This rail lies lengthwise on a float's flat deck and carries one foot of the pedestal under a feed hopper. Take its front end as zero.

- Inner side: two bars butt against it, at 0 to 40 and 399 to 439 mm.
- Outer side: two bars, centred at 20 and 422 mm. The faces of inner and outer bars are 40 mm apart.
- Rear: a diagonal's flank crosses the centreline at 566 mm, 30.5 degrees off square, and runs forward toward the outer side.
- Top: the foot lies flat and takes M6 screws on the centreline at 20, 221 and 422 mm. A second rail, 562 mm away, takes the other foot.

All bars are 20 mm high with flush tops. The foot presses with 270 N, and thrust adds 69 N up or down at the end screws. Expect brackish spray. Quantity: 100 a year.

The deck supports the rail along its length, so bending is small and the screws matter more. Stock 40 x 20 x 2 mm tube in 6063-T6 fills the space between the bars. It is sawn square in front and mitred at 30.5 degrees behind, so that it closes on the diagonal without a filler piece.

Nobody can hold a nut inside a closed tube, so the three foot screws go into M6 rivet nuts in 9 mm holes. Those holes are drilled in a jig after the frame is welded; drilled before, they would move with the weld's shrinkage, and two feet must fit both rails at once.

A 72 x 19 mm slot from the top, centred 503 mm from the front, lightens the tail and lets it dry. It lies behind the last bar and ahead of the mitre, clear of both welds. The outer wall also has a 45 x 10 mm slot. The rail is powder coated with the nut holes masked.

The model, in CadQuery:

```python
"""Inner rail. x runs rearward from the middle foot screw, so the front end is at x = -221; y points to the inner side, and z = 0 is at mid-height."""

from math import cos, radians, tan
import cadquery as cq

RIVET_NUT = {4: (6, 10), 5: (7, 11), 6: (9, 13)}
BAR_W, BAR_H, BAR_R = 40, 20, 1
BAR_WALL = 2
FRAME_X, FRAME_Y, INNER_X = 571, 221, 281
CROSS_Y = FRAME_Y - BAR_W / 2
REAR_ANGLE = 30.5
INNER_END = FRAME_Y + (FRAME_X - INNER_X) * tan(radians(REAR_ANGLE)) - BAR_W / cos(radians(REAR_ANGLE))
LONG_SLOT = (72, 19)
INNER_SLOT, INNER_SIDE_SLOT = (282, *LONG_SLOT), (117, 45, 10)
FOOT_SCREWS = (-CROSS_Y, 0, CROSS_Y)

section = (
    cq.Sketch()
    .rect(BAR_W, BAR_H)
    .vertices()
    .fillet(BAR_R)
    .reset()
    .rect(BAR_W - 2 * BAR_WALL, BAR_H - 2 * BAR_WALL, mode="s")
)
tube = (
    cq.Workplane("YZ")
    .workplane(offset=-FRAME_Y - BAR_W)
    .placeSketch(section)
    .extrude(INNER_END + FRAME_Y + 2 * BAR_W)
)

# Square front end, mitred rear end
skew = BAR_W * tan(radians(REAR_ANGLE))
outline = (
    cq.Workplane("XY")
    .polyline([
        (-FRAME_Y, -BAR_W),
        (INNER_END - skew, -BAR_W),
        (INNER_END + skew, BAR_W),
        (-FRAME_Y, BAR_W),
    ])
    .close()
    .extrude(BAR_H, both=True)
)

slot = cq.Workplane("XY").center(INNER_SLOT[0], 0).slot2D(*INNER_SLOT[1:]).extrude(BAR_H, both=True)
screw_holes = (
    cq.Workplane("XY")
    .pushPoints([(x, 0) for x in FOOT_SCREWS])
    .circle(RIVET_NUT[6][0] / 2)
    .extrude(BAR_H, both=True)
)
side_slot = cq.Workplane("XZ").center(INNER_SIDE_SLOT[0], 0).slot2D(*INNER_SIDE_SLOT[1:]).extrude(BAR_W)

result = tube.intersect(outline).cut(slot).cut(screw_holes).cut(side_slot)
```
